A 16 g cell, 25 × 43 × 8 mm, is carried in the belly of a toy quadcopter and must be freed by hand, yet stay in when a 1 m drop makes it push with 32 N on whatever closes the bay. Measured from the floor and the rotors' centre, the bay's rim lies at z 21 and its opening runs from y −17.9 to 40.2, 27 mm wide, under a roof at z 31.2; the cell lies from y −8.2 to 34.8. Hinge troughs of 2.84 mm at y −23.5, z 19.5 run from 7.05 to 10.1 mm either side of the middle, with the gap between them clear; the rear wall offers a ledge at z 22 in a slot 16.6 mm wide; finger notches in the side walls, y −6.5 to 13.5 and up to z 25.4, need closing. Foam pads on the same walls, y 15 to 25, grip the cell while the bay is open, and need room. When open, it folds through 180° onto a face at z 20. Yearly need: 100,000.

Plate thickness comes first. Between hinge and latch the cell's 32 N gives about 336 N·mm, which is 17 MPa in a plate 28.8 mm wide and 2 mm thick. At 1 mm it would be 70 MPa, and ABS yields near 40.

The latch must spring by its 0.6 mm barb at every opening. A single leg 8 mm high and 1.1 mm thick would strain by 1.5 × 1.1 × 0.6 / 8² = 1.5%. Folding it up, over and down again more than halves that, inside the space behind the cell. It is 16 mm wide: its 18 N share, 4.6 mm off the inner leg, gives 26 MPa there. The outer leg ends in a thumb tab.

Pins, knuckle, plate and latch are one moulding, parted through the pins. The mould's lower half also shapes the inside of the fold and the barb's underside, and must draw down past both legs. So the plate's edge stops at y 36.3, just short of the inner leg's rear face; at y 36.5 it would catch the mould by 0.11 mm. The outer leg's rear face stands upright under the barb, where the draft it has higher up would catch by 0.04 mm. Two flanges close the finger notches and stiffen the plate, and two low ribs centre it in the bay.

The part in build123d (millimetres):

```python
"""Battery door. Hinged at the front and held by a folded spring latch at the rear."""

import math
from build123d import *

WALL = 1
DRAFT = 0.8  # degrees, of the latch, the flanges and the bay's walls
LEAD_IN = 0.3
FLOOR = 25.4
BELLY = 20
BAY_HALF, BAY_FRONT, BAY_REAR, BAY_ROOF = 13.4, -17.8, 40.1, 31.2
BAY_MOUTH = BELLY + WALL
SCALLOP, SCALLOP_LEAN = (-6.5, 13.5), 2.5  # from y to y, where fingers take the cell by its sides
HINGE_Y = -23.5
HINGE_PIN_D = 2.6
KNUCKLE_D = 3.6
KNUCKLE_HALF = 6.8
PIN_L = 3
DOOR_T = 2
DOOR_Z = BAY_MOUTH - DOOR_T
HINGE_Z = (DOOR_Z + BELLY) / 2  # so that the open door lies flat on the face at z 20
LATCH_HALF, LATCH_T, LATCH_ROOT, LATCH_LEG, LATCH_TOP = 8, 1.1, 35.4, 38.3, 29.9
CATCH_Z = 22
CATCH_PLAY = 0.2
BARB = 0.6
SIDE_PAD_Y, SIDE_PAD_SIZE = 20, (1.5, 10, 10)  # squeezed by a third, the two hold the cell with 1 N while the door is open
TAPER = math.tan(math.radians(DRAFT))


def level(z):
    return Plane.XY.offset(z)


def ruled(*outlines):
    return Solid.make_loft(list(outlines), ruled=True)


def prism(outline, way):
    return Solid.extrude(Face(outline), way)


def athwart(points, start, end):
    """A side outline (y, z), drawn out along x."""
    return prism(Wire.make_polygon([(start, y, z) for y, z in points]), (end - start, 0, 0))


def slab(x, y, z):
    """A block between two values of each coordinate."""
    return Solid.make_box(abs(x[1] - x[0]), abs(y[1] - y[0]), abs(z[1] - z[0]), Plane((min(x), min(y), min(z))))


def drafted(x, y, tip, root, taper=TAPER):
    """A rib or pocket of the sizes x and y at the height tip, which widens toward the height root."""
    ring = lambda z, more: Wire.make_polygon([(min(x) - more, min(y) - more, z), (max(x) + more, min(y) - more, z), (max(x) + more, max(y) + more, z), (min(x) - more, max(y) + more, z)])
    return ruled(ring(tip, 0), ring(root, taper * abs(root - tip)))


def scallop(side, grow=0.0):
    """The finger notch in one wall of the bay."""
    front, rear = SCALLOP[0] - grow, SCALLOP[1] + grow
    outline = [(front, BAY_MOUTH - 0.5), (rear, BAY_MOUTH - 0.5), (rear - SCALLOP_LEAN, FLOOR + grow), (front + SCALLOP_LEAN, FLOOR + grow)]
    return athwart(outline, side * (BAY_HALF - 0.5), side * (BAY_HALF + 2 * WALL))


half, front, rear = BAY_HALF + WALL, BAY_FRONT - WALL, BAY_REAR + WALL
face = LATCH_LEG + LATCH_T
with BuildPart() as door:
    with BuildSketch(level(DOOR_Z)):
        with Locations((0, (front + rear) / 2)):
            RectangleRounded(2 * half, rear - front, 1)
        with Locations((0, HINGE_Y)):
            Rectangle(2 * KNUCKLE_HALF, front - HINGE_Y + 1, align=(Align.CENTER, Align.MIN))
        with Locations((0, LATCH_ROOT + LATCH_T - 0.2)):  # short of the inner leg's drafted face, which the mould's lower half shapes
            Rectangle(2 * LATCH_HALF + 2.4, 10, align=(Align.CENTER, Align.MIN), mode=Mode.SUBTRACT)
    extrude(amount=DOOR_T)
    # knuckle and pins
    with Locations(Location((0, HINGE_Y, HINGE_Z), (0, 90, 0))):
        Cylinder(KNUCKLE_D / 2, 2 * KNUCKLE_HALF)
        Cylinder(HINGE_PIN_D / 2, 2 * (KNUCKLE_HALF + PIN_L))
    chamfer([door.faces().sort_by(Axis.X).filter_by(lambda f: f.center().Y < front - 1 and f.geom_type == GeomType.PLANE)[k].edge() for k in (0, -1)], LEAD_IN)
    # ribs that centre it in the bay, and two flanges that shut the finger notches and stiffen it
    add([slab((side * (BAY_HALF - 0.8), side * (BAY_HALF - 0.1)), (SIDE_PAD_Y + SIDE_PAD_SIZE[1] / 2 + 1, LATCH_ROOT - 2), (BAY_MOUTH - 0.5, BAY_MOUTH + 1)) for side in (1, -1)])
    add([scallop(side, -0.4) & drafted((side * (BAY_HALF + 0.05), side * (half - 0.08)), SCALLOP, FLOOR, DOOR_Z) for side in (1, -1)])
    # latch: up from the plate, over in a round that slides past the cell, and down to a thumb tab
    loop = drafted((-LATCH_HALF, LATCH_HALF), (LATCH_ROOT, face), LATCH_TOP, DOOR_Z)
    loop = loop.fillet(LATCH_T + 0.6, loop.faces().sort_by(Axis.Z)[-1].edges().filter_by(Axis.X))
    # under the barb the rear face stands upright, so that the mould's lower half draws
    loop -= slab((-LATCH_HALF - 1, LATCH_HALF + 1), (face + 0.1, face + 1), (DOOR_Z - 1, CATCH_Z + 2))
    loop += slab((-LATCH_HALF, LATCH_HALF), (LATCH_LEG + 0.1, face + 0.1), (DOOR_Z - 1, DOOR_Z + 0.5))
    fold = drafted((-LATCH_HALF - 1, LATCH_HALF + 1), (LATCH_ROOT + LATCH_T, LATCH_LEG), LATCH_TOP - LATCH_T, DOOR_Z - 1)
    add(loop - fold.fillet(0.6, fold.faces().sort_by(Axis.Z)[-1].edges().filter_by(Axis.X)))
    tip, z = BAY_REAR + TAPER * (BAY_ROOF - CATCH_Z) + BARB, CATCH_Z + CATCH_PLAY
    add(athwart([(face - 0.3, z), (tip, z), (tip, z + 0.5), (face - 0.3, z + 3.8)], -LATCH_HALF + 0.2, LATCH_HALF - 0.2))

result = door.part
```
